Each motor phase reaches its driver board through one pin, moulded into a plastic header. Heights run forward from the header's rear face.

- Header: 3.5 mm of plastic round the pin; pins stand 7 mm apart.
- Board socket: takes a 3 mm pin. Its rim is 2.7 mm behind the header and its far end 9.6 mm behind.
- Lead: 1 mm² stranded copper, arriving square to the pin at 4.7 mm, to be soldered.
- Rotor: passes at 7.5 mm.
- Current: 9.6 A rms continuous, 28 A rms in bursts.
- The board is plugged on and pulled off for service, and the pin must not shift in the plastic.
- Quantity: 3,000 a year.

Good contact and easy soldering on a small round part suggest free-cutting brass, turned from bar and silver plated.

The contact is 3 mm across and ends 9 mm behind the header, so 6.3 mm of it lies in the socket and the tip stays inside. A 0.6 mm chamfer leads it in.

Plugging and pulling load the pin in opposite directions, so it has two stops. A collar of 4.5 mm, 1 mm thick, bears on the header's rear face when the board is pushed on. A waist of 2.1 mm, 1.1 mm long and inside the plastic, holds the pin when the board is pulled off. The waist has 3.5 mm² of brass, so a burst loads it with 28 / 3.5 = 8 A/mm².

The 2.5 mm tail ends at 6 mm, 1.5 mm short of the rotor. A cross hole of 1.3 mm at 4.7 mm takes the bare strands, so the lead is held before the solder flows.

CAD program (CadQuery, mm):

```python
"""Phase pin. Collar and waist key it in the header; the lead is soldered through its tail."""

import cadquery as cq

LEAD = 0.3
HEADER_Z = 17
NOSE_H = 2
HEADER_T = 1.5
CONTACT_D, CONTACT_L, PIN_COLLAR_D, PIN_COLLAR_T, WAIST_D, WAIST_Z, WAIST_W = 3, 8, 4.5, 1, 2.1, 1.2, 1.1
TAIL_D = 2.5
TAIL_L = 2.5
TAIL_Z = 21.7
WIRE_HOLE_D = 1.3

HEADER_TOP, TAIL_HOLE_Z = NOSE_H + HEADER_T, TAIL_Z - HEADER_Z
CONTACT_END, TAIL_END = -PIN_COLLAR_T - CONTACT_L, HEADER_TOP + TAIL_L

PIN_CONTACT = [
    (CONTACT_D / 2 - 2 * LEAD, CONTACT_END),
    (CONTACT_D / 2, CONTACT_END + 2 * LEAD),
    (CONTACT_D / 2, -PIN_COLLAR_T),
    (PIN_COLLAR_D / 2, -PIN_COLLAR_T),
]
PIN_TAIL = [
    (PIN_COLLAR_D / 2, 0),
    (TAIL_D / 2, 0),
    (TAIL_D / 2, WAIST_Z),
    (WAIST_D / 2, WAIST_Z),
    (WAIST_D / 2, WAIST_Z + WAIST_W),
    (TAIL_D / 2, WAIST_Z + WAIST_W),
    (TAIL_D / 2, TAIL_END - LEAD),
    (TAIL_D / 2 - LEAD, TAIL_END),
]

pin = (
    cq.Workplane("XZ")
    .polyline([(0, CONTACT_END), *PIN_CONTACT, *PIN_TAIL, (0, TAIL_END)])
    .close()
    .revolve(360, (0, 0), (0, 1))
)
wire_hole = (
    cq.Workplane("YZ", origin=(0, 0, TAIL_HOLE_Z))
    .circle(WIRE_HOLE_D / 2)
    .extrude(TAIL_D, both=True)
)

result = pin.cut(wire_hole)
```
